A crosspiece joins the tops of two yoke plates on a hand valve and carries the bearing that takes the stem's thrust. All depths are below its top face, on which a thrust washer runs.

- Plates: 64 apart, 55 wide, each with two M8 bolts, 10 below the top face and 17.5 to each side of centre.
- Bush: 36.05 in diameter with a flange 39 × 2, pressed in from below. The flange's lower face is at 10.5.
- A nut collar, 39 in diameter, turns between 10.5 and 14.5.
- When open, the gate's top edge, 6 thick and wider than the plates, rises to 15.5 midway between them.
- A drive-in grease nipple, 6 × 5, must feed the bush's hole at 4.5.
- Thrust 7.6 kN, up or down. Outdoors, out of the medium; low cost.

It never touches the medium, so coated S235 flat bar is enough. The block is 64 × 55 × 20, and milling needs no casting tool.

From below, a recess 40 in diameter and 11.5 deep takes the bush's flange and the collar. That leaves 8.5 of height to hold the bush, in a bore of 36. A groove 12 wide and 5 deep across the underside leaves 0.5 above the risen gate.

These cuts make the middle the weakest section. Each side carries 3.8 kN on a lever of 20.5, or 78 N m. With the grease hole taken off, the section's modulus is about 560 mm³, so the stress is 140 MPa against 225, the yield of S235 over 16 thick.

The M8 holes sit at mid-height, threaded 12.5 deep. A 3 mm passage leads from the nipple's seat to the bush. Bore, thrust faces and threads are masked when the block is coated.

CAD program (build123d, mm):

```python
"""Yoke head. Its underside is at z = 0 and its top face at z = 20; names in _X are heights above the pipe's axis."""

from math import radians, tan
from build123d import *

CHAMFER = 0.5
GATE_TOP = 169.5
STROKE, LIFT = 64, 14  # the gate's rise from shut to open, and how far above shut it is drawn
BOLT = 8
BOLT_PITCH = 1.25
BOLT_DEPTH = 12.5
PLATE_W = 55
HEAD_BOLT_X = 239
BOLT_SPAN = 35
YOKE_Z, HEAD_H = 32, 20  # half the room between the plates, and the head's height
HEAD_GROOVE_W, HEAD_GROOVE_H, HEAD_RECESS_D = 12, 5, 40  # room for the open gate and the collar
NIPPLE_D = 6
NIPPLE_L = 5
GREASE_Z = 15.5
GREASE_D = 3
HEAD_X = HEAD_BOLT_X - HEAD_H / 2
FORK_L = 31
FORK_DEPTH = 24
STEM_X = LIFT + GATE_TOP - FORK_DEPTH
COLLAR_H = 4
FORK_ROOM_H = 6
BUSH_D = 36
THRUST_T = 2
NUT_X = STEM_X + FORK_L + STROKE - LIFT - FORK_ROOM_H
BUSH_X = NUT_X + COLLAR_H
BUSH_L = HEAD_X + HEAD_H - BUSH_X
HEAD_RECESS_H = HEAD_H - BUSH_L + THRUST_T
ON_BASE = (Align.CENTER, Align.CENTER, Align.MIN)


def turned(points, arc=360):
    """Revolves an outline of (radius, z) about z."""
    with BuildPart() as piece:
        with BuildSketch(Plane.XZ):
            Polygon(*points, align=None)
        revolve(axis=Axis.Z, revolution_arc=arc)
    return piece.part


def tapped_hole(d, pitch, depth, point_d=None):
    """A blind tapped hole down from z = 0, drilled 1.5 pitches deeper with a 140 degree point, which may be narrower than its floor."""
    core, floor = round(d - pitch, 1) / 2, depth + 1.5 * pitch
    rim = [(core, -floor), (point_d / 2, -floor)] if point_d else [(core, -floor)]
    return turned([(0, 0), (d / 2, 0), (d / 2, -depth), (core, -depth), *rim, (0, -floor - rim[-1][0] * tan(radians(20)))])


with BuildPart() as head:
    Box(2 * YOKE_Z, PLATE_W, HEAD_H, align=ON_BASE)
    Box(HEAD_GROOVE_W, PLATE_W, HEAD_GROOVE_H, align=ON_BASE, mode=Mode.SUBTRACT)
    Cylinder(HEAD_RECESS_D / 2, HEAD_RECESS_H, align=ON_BASE, mode=Mode.SUBTRACT)
    with Locations(Pos(0, 0, HEAD_RECESS_H) * Rot(180, 0, 0)):
        CounterSinkHole(BUSH_D / 2, BUSH_D / 2 + CHAMFER, counter_sink_angle=90)
    with Locations(*(Pos(s * YOKE_Z, 0, HEAD_H / 2) * Rot(0, s * 90, 0) for s in (1, -1))), GridLocations(0, BOLT_SPAN, 1, 2):
        add(tapped_hole(BOLT, BOLT_PITCH, BOLT_DEPTH), mode=Mode.SUBTRACT)
    with Locations(Pos(0, PLATE_W / 2, GREASE_Z) * Rot(-90, 0, 0)):
        CounterBoreHole(GREASE_D / 2, NIPPLE_D / 2, NIPPLE_L + 1, PLATE_W / 2)

result = head.part
```
